The lower half of a telepresence robot's mast is in plain sight, carries everything above it and hides the wires.

Zero: the tube's middle line, level with the hinge pin at its foot; x rearward, z up the tube, mm.
- Plastic spigots enter both ends: from z −12 up, and from z 334 down. Each suits a bore of 25 × 41 with flat sides, chamfers, a convex front and a crowned back.
- Hinge bushes, 10 outside, pass both sides at x 4, z 0. Their 1 mm flanges and the tube fit between cheeks 46.4 apart.
- M4 screws at z 12.8 and z 321: one in front, one on each side at x 5.5.
- Bending fore and aft: 20 N m at the foot.
- Touched by hands daily. 2,000 a year.

A constant section with a shaped outside calls for an extrusion. 6063-T6 extrudes to thin walls and anodises well, which suits a visible part that hands touch.

The bore and the cheeks leave room for a 1.5 mm wall: 28 × 44 outside, with 0.2 mm left beside each bush flange. With its chamfers and convex front, the section has a modulus of about 1,230 mm³, so 20 N m gives only some 16 MPa.

The weak place is the foot, where the hinge's force enters through 10 mm holes in 1.5 mm walls, 12 mm from the tube's end. I expect yielding there from about 22 N m, which must be tested.

The length is sawn to 346. Two bush holes and six 4.5 mm screw holes are drilled in one jig, so both ends line up with their spigots. The flat sides give bushes and screw heads a level seat.

The model, in FreeCAD:

```python
"""Lower tube."""

import FreeCAD as App
import Part
from FreeCAD import Vector

SIDES = (-1, 1)
FOOT_OFF = 4  # the pin stands behind the tube's middle, in its flat sides
LOWER_LINK = 386
MAST_HALF_D, MAST_HALF_W, MAST_WALL = 14, 22, 1.5
MAST_FLAT = (-2, 13)  # the flat sides, from front to rear
MAST_CHAMFER = (-7, 18.5)  # where the convex front begins
MAST_SCREW_X, MAST_SCREW_END = 5.5, 13
KNEE_NECK = 52  # from the knee's axis to the end of each tube
TUBE_FOOT = -12  # lower end of the tube, from the foot pin
CLEAR = {2: 2.4, 2.2: 2.5, 3: 3.4, 3.5: 4, 4: 4.5, 5: 5.5, 6: 6.6, 8: 8.4}
BUSH = (8, 10, 5.5, 15, 1)  # bore, outside, length, flange, its thickness
FORWARD = Vector(-1, 0, 0)


def mast_section(inset=0.0):
    """The mast's outline: a crowned back, flat sides, two chamfers and a convex front."""
    front, rear = MAST_FLAT
    x, y = MAST_CHAMFER
    rear_right, rear_left = Vector(rear, -MAST_HALF_W, 0), Vector(rear, MAST_HALF_W, 0)
    front_right, front_left = Vector(front, -MAST_HALF_W, 0), Vector(front, MAST_HALF_W, 0)
    nose_right, nose_left = Vector(x, -y, 0), Vector(x, y, 0)
    section = Part.Face(Part.Wire([
        Part.Arc(rear_right, Vector(MAST_HALF_D, 0, 0), rear_left).toShape(),
        Part.LineSegment(rear_left, front_left).toShape(),
        Part.LineSegment(front_left, nose_left).toShape(),
        Part.Arc(nose_left, Vector(-MAST_HALF_D, 0, 0), nose_right).toShape(),
        Part.LineSegment(nose_right, front_right).toShape(),
        Part.LineSegment(front_right, rear_right).toShape(),
    ]))
    if inset:
        section = section.makeOffset2D(-inset, join=2)
    return section


def mast_bar(ends, inset=0.0):
    """A solid bar of the mast's section, with its long edges rounded."""
    length = ends[1] - ends[0]
    bar = mast_section(inset).translated(Vector(0, 0, ends[0])).extrude(Vector(0, 0, length))
    corners = [e for e in bar.Edges if abs(e.BoundBox.ZLength - length) < 0.01]
    return bar.makeFillet(max(2 - inset, 0.8), corners)


def mast_screws(z):
    """Point on the tube's skin and outward direction: one on each flat side and one on the front."""
    sides = [(Vector(MAST_SCREW_X, side * MAST_HALF_W, z), Vector(0, side, 0)) for side in SIDES]
    return sides + [(Vector(-MAST_HALF_D, 0, z), FORWARD)]


SOCKET_SCREW_Z = 12.8
LOWER_TUBE = (TUBE_FOOT, LOWER_LINK - KNEE_NECK)
LOWER_TUBE_SCREWS = mast_screws(SOCKET_SCREW_Z) + mast_screws(LOWER_TUBE[1] - MAST_SCREW_END)


def tube(ends, screws):
    length = mast_bar(ends).cut(mast_bar(ends, MAST_WALL))
    for point, direction in screws:
        length = length.cut(Part.makeCylinder(CLEAR[4] / 2, 8, point - direction * 4, direction))
    return length


lower = tube(LOWER_TUBE, LOWER_TUBE_SCREWS)
foot_pin = Part.makeCylinder(BUSH[1] / 2, 60, Vector(FOOT_OFF, -30, 0), Vector(0, 1, 0))

result = lower.cut(foot_pin)
Part.show(result)
```
